- Protects a wiring harness where it passes through the hollow steel shaft of a robot joint.
- The shaft: bore 22, outside Ø24.99, length 144.5, with cut edges at both ends.
- The harness: two 2.7 mm wires, a 2.8 mm data cable and a 1.4 mm coax. It twists and rubs as the joint turns up to 180° each way.
- Plugs up to 12 mm wide are threaded through beside wires already laid, so at least 18 mm must stay free.
- At the rear, a fixed rubber grip begins 1.1 mm beyond the shaft's end, and must not be touched.
- It must stay in place without a separate fastener. 800 a year.

Moving cables need a low-friction wall and no sharp edge, so this is a thin PTFE tube. Stock is cut to length; no mould is needed.

The tube is 21.9 mm outside, which slides into the 22 mm bore, and 20 mm inside. The 0.95 mm wall leaves 2 mm more than the plugs ask for.

Once it is in the shaft, both ends are flared with a hot cone to Ø24.8. The flares cover the shaft's cut edges, where a twisting cable would chafe first, and hold the liner both ways. They stay just inside the shaft's outside diameter. Each flare stands out by the wall thickness. On a shaft of 144.5 mm that would keep only 0.15 mm from the fixed grip at the rear.

Warmth would use up even that. PTFE grows by about 0.12 mm per metre and degree and steel by 0.012, so over 144.5 mm the liner gains 0.016 mm on the shaft with each degree. In a joint 10 °C warmer than the room it was fitted in, the rear flare could already touch the grip; at 40 °C warmer the liner is 0.6 mm longer than the shaft. So the shaft's designer is asked to end it 1 mm sooner at the rear, which makes it 143.5 mm long, and the liner is drawn for that length. That leaves 1.15 mm cold and 0.5 mm warm, if the flare is pressed flat. The encoder ring that is glued round this end of the shaft keeps 2.5 mm of its 3.5 mm seat. Its last 1 mm stands round the flare, with 0.12 mm to spare, so the tool that presses the flare must be less than 25 mm wide.

CAD program (FreeCAD, mm):

```python
"""Large cable liner. A sleeve in the output tube, flared over both its ends."""

import FreeCAD as App
import Part
from FreeCAD import Vector

SHIM = 0.5  # picked 0.02 thicker than the hub stands over its bearing ring
MOTOR_RECESS = 3.5
WAVE_WASHER_FITTED = 1
ENCODER_GAP, READER = 1, (4, 4, 1)
HEAT_ROOM = 1  # the shaft ends so much before its encoder ring, which keeps the warm liner off the cable grip

# J1 and J2
# z runs from the output face back to the drive board; bearings are (bore, outside, width), screw rings (size, length, count, circle).
plate, nose = 7, 5
roller = (60, 90, 13)
cap_thickness, disc_thickness = 6.5, 4.5
spline_width, cup_length = 14, 24
stack = 23
front_bearing, rear_bearing, tube_bearing = (40, 52, 7), (45, 55, 6), (25, 42, 9)
tube_bore, cable_bore = 22, 20
standoff = 20
cup_screws = (6, 50, 8, 40)

# The places along z, and what else follows from the sizes.
cap_z = plate + 0.5
roller_z = cap_z + cap_thickness
roller_end = roller_z + roller[2]
disc_z = roller_end + SHIM
cup_z = disc_z + disc_thickness
spline_z = cup_z + cup_length
floor_z = spline_z + spline_width
front_bearing_z = floor_z + MOTOR_RECESS + 1
front_bearing_end = front_bearing_z + front_bearing[2]
stack_z = front_bearing_end + 0.5
rotor_end = stack_z + stack + 2
rear_bearing_z = rotor_end + 1.5
washer_z = rear_bearing_z + rear_bearing[2]
brake_z = washer_z + WAVE_WASHER_FITTED
board_z = brake_z + standoff
shaft_end = board_z - READER[2] - ENCODER_GAP
tube = tube_bearing[0]
mouth_z = -nose - cup_screws[0]  # the lined tube leads the harness through the nose and past the screw heads

liner_diameter = tube_bore - 0.1
wall, flare = (liner_diameter - cable_bore) / 2, tube - 0.2
end = shaft_end - HEAT_ROOM

# (radius, z) corners
outline = [
    (cable_bore / 2, mouth_z - wall),
    (cable_bore / 2, end + wall),
    (flare / 2, end + wall),
    (flare / 2, end),
    (liner_diameter / 2, end),
    (liner_diameter / 2, mouth_z),
    (flare / 2, mouth_z),
    (flare / 2, mouth_z - wall),
]
points = [Vector(r, 0, z) for r, z in outline]
profile = Part.Face(Part.makePolygon(points + points[:1]))
liner = profile.revolve(Vector(0, 0, 0), Vector(0, 0, 1), 360)

result = liner
Part.show(result)
```
